A towed boat has four upright M8 rods in its open holds, and loose weights are clamped on them between nuts. Students shift the weights to offset the bow-down pull of the tow.

One weight from each side is moved at a time, 0.40 m further aft. That pair should cancel between 18 and 22 N of tow, which acts 143 mm below the pitch axis.

Measured from a rod's centre, the nearest hold wall is 42 mm away. Up to five weights stack on one rod in the holds, and six on a rod that is moved to the stern. The weights get wet and are handled often. Ten go on each boat, so we need 20 a year.

To cancel 19 N, a pair must weigh 19 × 0.143 / 0.40 = 6.8 N, or about 0.35 kg each. Steel gives that in a disc 80 mm across and 9 mm thick. Its 40 mm radius leaves 2 mm to the hold wall, and six discs stack only 54 mm high.

The disc is turned from mild steel bar and drilled 8.5 mm, so it drops over an M8 rod without catching on the thread. Both outer edges have a 1 mm chamfer for wet hands and for the paint, which would be thin on a sharp corner. Paint keeps the rust off. All the discs are equal, so a student only has to count them.

The model, in CadQuery:

```python
"""Ballast disc."""

import cadquery as cq

DISC_D, DISC_THICK, DISC_BORE = 80, 9, 8.5

result = (
    cq.Workplane("XY")
    .circle(DISC_D / 2)
    .circle(DISC_BORE / 2)
    .extrude(DISC_THICK)
    .edges("%CIRCLE")
    .edges(cq.selectors.RadiusNthSelector(-1))
    .chamfer(1)
)
```
